Two equal spur gears pass a robot's last wrist motion across through an idler between them. The idler has 46 teeth of module 2, its face is 16 mm wide, and its centre lies 76 mm from each gear's. Each gear sits on a 20 mm shaft with a 6 × 6 mm key, against the inner ring of a 20 × 42 mm ball bearing; the bearing's housing ends level with that ring, and the idler's teeth start 2 mm beyond it. The shaft ends 17.5 mm from the ring, with an M6 thread for a clamping screw and washer. The smaller of the two pockets is 70 mm across. At peak a gear carries 27 N m, at up to 2,430 rpm, in grease. We build 200 robots a year. No gear-flank grinding is available.

A centre distance of 76 mm with a 46-tooth idler leaves 30 teeth: 2 × (30 + 46) / 2 = 76. The tip circle is 64 mm, 3 mm clear of the smaller pocket.

The teeth are 16 mm wide, like the idler's. A boss 27 mm across and 2 long bears on the bearing's inner ring and holds the teeth off the housing. At 18 mm in all, the gear stands 0.5 mm past the shaft's end, so the washer clamps it. The boss is open over the keyway, as wide as the keyway and 2 mm deep. Closed, it would be too thin there: 0.7 mm, and 0.35 at the keyway's corners, where a nitrided case 0.3 deep from both sides leaves no tough core and it can crack.

The tooth force is 27 N m / 30 mm = 0.9 kN. That puts roughly 600 MPa on the flanks, and more where the load is uneven; nitrided 42CrMo4 should stand 1,000. The steel is bought tempered, so no quench distorts the teeth after cutting and they need no grinding. The blank is turned, its keyway broached, its boss milled open and its bore ground, and the teeth are finish-hobbed last from that bore. Gas-nitriding outside then hardens the flanks and keeps the sizes. The pair has 0.15 mm of backlash.

The part in build123d (millimetres):

```python
"""Wrist gear. z runs outward along the shaft from the wrist's centre; the face of the bearing's inner ring is at z = 98."""

import math
from collections import namedtuple
from build123d import *

X, Y, Z = Vector(1, 0, 0), Vector(0, 1, 0), Vector(0, 0, 1)
Key = namedtuple("Key", "width height length sunk")  # DIN 6885 A
Gear = namedtuple("Gear", "module teeth start end")


def facing(origin, way):
    """The plane at origin that looks along way."""
    return Plane(origin, x_dir=Y if abs(way.X) > 0.5 else X, z_dir=way)


def at_z(z, way=1, x=0, y=0):
    return facing((x, y, z), Z * way)


def polar(radius, angle):
    return radius * math.cos(math.radians(angle)), radius * math.sin(math.radians(angle))


def oblong(x0, x1, y0, y1, radius=0):
    return [(x0, y0, radius), (x1, y0, radius), (x1, y1, radius), (x0, y1, radius)]


def corner_ends(points, rounded):
    """For each point (u, v, size): where its radius or chamfer starts, the middle of the radius, and where it ends."""
    spots = [Vector(*p[:2]) for p in points]
    for k, (spot, point) in enumerate(zip(spots, points)):
        size = point[2] if len(point) > 2 else 0
        back, ahead = (spots[k - 1] - spot).normalized(), (spots[(k + 1) % len(spots)] - spot).normalized()
        half = math.radians(back.get_angle(ahead)) / 2
        run = size / math.tan(half) if rounded and size else size
        middle = spot + (back + ahead).normalized() * (size / math.sin(half) - size) if rounded and size else None
        yield spot + back * run, middle, spot + ahead * run


def outline(points, plane=Plane.XY, rounded=True):
    """A face through points (u, v) or (u, v, corner radius) that looks along the plane's normal."""
    if sum(a[0] * b[1] - a[1] * b[0] for a, b in zip(points, points[1:] + points[:1])) < 0:
        points = points[::-1]
    ends, edges = list(corner_ends(points, rounded)), []
    for (start, middle, end), following in zip(ends, ends[1:] + ends[:1]):
        if (end - start).length > 1e-6:
            edges.append(Edge.make_line(start, end) if middle is None else Edge.make_three_point_arc(start, middle, end))
        if (following[0] - end).length > 1e-6:
            edges.append(Edge.make_line(end, following[0]))
    return plane * Face(Wire(edges))


def spin(points, plane=Plane.XY, mode=Mode.ADD, rounded=False):
    """Revolves the half section (radius, height) or (radius, height, chamfer) about the plane's normal."""
    section = outline(points, Plane(plane.origin, x_dir=plane.x_dir, z_dir=-plane.y_dir), rounded)
    revolve(section, Axis(plane.origin, plane.z_dir), mode=mode)


def stepped(steps, lead=0):
    """The solid that a stepped hole takes out, with its mouth at the origin."""
    points, top = [(0, 0)], 0
    for diameter, depth in steps:
        points += [(diameter / 2 + lead, -top), (diameter / 2, -top - lead)] if lead else [(diameter / 2, -top)]
        points += [(diameter / 2, -depth)]
        top = depth
    return Solid.revolve(outline(points + [(0, -top)], Plane.XZ), 360, Axis.Z)


def drill(*rows):
    tools = []
    for row in rows:
        steps = [row.sink] if row.sink else [(row.tap, row.thread)] if row.tap else []
        steps += [(row.d, row.depth)] if not steps or row.depth > steps[0][1] else []
        tools += [stepped(steps).moved(row.plane.location * Pos(*spot)) for spot in row.spots]
    if tools:
        add(tools, mode=Mode.SUBTRACT)


GEAR_FLOOR = 95
WRIST_GEAR_TEETH = 30
IDLER_TEETH = 46
SMALL_KEY = Key(6, 6, 16, 3.5)
KEY_PLAY, KEY_SLIDE, BACKLASH = 0.3, 0.03, 0.15


def keyway_top(shaft, key):
    return shaft / 2 + key.height - key.sunk + KEY_PLAY


def hub_keyway(shaft, key, start, end):
    half = (key.width + KEY_SLIDE) / 2
    extrude(outline(oblong(0, keyway_top(shaft, key), -half, half), at_z(start)), end - start, mode=Mode.SUBTRACT)


def tip(gear):
    return gear.module * (gear.teeth / 2 + 1)


def flank(module, teeth):
    """Radius and half angle of an involute tooth gap, from the root to beyond the tip."""
    pressure, pitch = math.radians(20), module * teeth / 2
    base, root, top = pitch * math.cos(pressure), pitch - 1.25 * module, pitch + 1.1 * module
    middle = (math.pi * module + BACKLASH) / 4 / pitch - math.tan(pressure) + pressure
    start = max(base, root)
    points = [(r, math.degrees(middle + math.tan(math.acos(base / r)) - math.acos(base / r))) for r in (start, 0.55 * start + 0.45 * top, top)]
    return [(root, points[0][1])] * (root < base) + points


def flank_edges(points):
    """The arc that follows the involute, and the radial line below its base circle if there is one."""
    return [Edge.make_three_point_arc(*points[-3:])] + [Edge.make_line(*points[:2])] * (len(points) > 3)


def cut_teeth(gear):
    """Spur teeth, one of them on +x."""
    points, step, edges = flank(gear.module, gear.teeth), 360 / gear.teeth, []
    for k in range(gear.teeth):
        rising, falling, following = ([Vector(*polar(r, (k + place) * step + way * a)) for r, a in points] for place, way in ((-0.5, 1), (0.5, -1), (0.5, 1)))
        edges += [*flank_edges(rising), Edge.make_line(rising[-1], falling[-1]), *flank_edges(falling), Edge.make_line(falling[0], following[0])]
    waste = Face(Wire.make_circle(tip(gear) + 2 * gear.module), [Wire(edges)])
    extrude(Pos(0, 0, gear.start) * waste, gear.end - gear.start, dir=Z, mode=Mode.SUBTRACT)


TWIST_BAR = 20
SLEEVE_TOP = GEAR_FLOOR + 3
WRIST_TEETH, IDLER_GEAR_TEETH = (Gear(2, teeth, SLEEVE_TOP + 2, SLEEVE_TOP + 18) for teeth in (WRIST_GEAR_TEETH, IDLER_TEETH))
WRIST_GEAR = [(10, SLEEVE_TOP, 0.5), (13.5, SLEEVE_TOP), (13.5, WRIST_TEETH.start), (tip(WRIST_TEETH), WRIST_TEETH.start, 0.5),
              (tip(WRIST_TEETH), WRIST_TEETH.end, 0.5), (10, WRIST_TEETH.end, 0.5)]
WRIST_GEAR_KEYWAY = (TWIST_BAR, SMALL_KEY, SLEEVE_TOP, WRIST_TEETH.end)
BOSS_SLOT = (2 * 13.5, SMALL_KEY, SLEEVE_TOP, WRIST_TEETH.start)  # as for a shaft as thick as the boss, so that no thin bridge is left to nitride
section = WRIST_GEAR
holes = ()
gear = WRIST_TEETH
keyway = WRIST_GEAR_KEYWAY

with BuildPart() as part:
    spin(section)
    drill(*holes)
    if gear:
        cut_teeth(gear)
    if keyway:
        hub_keyway(*keyway)
        hub_keyway(*BOSS_SLOT)

result = part.part
```
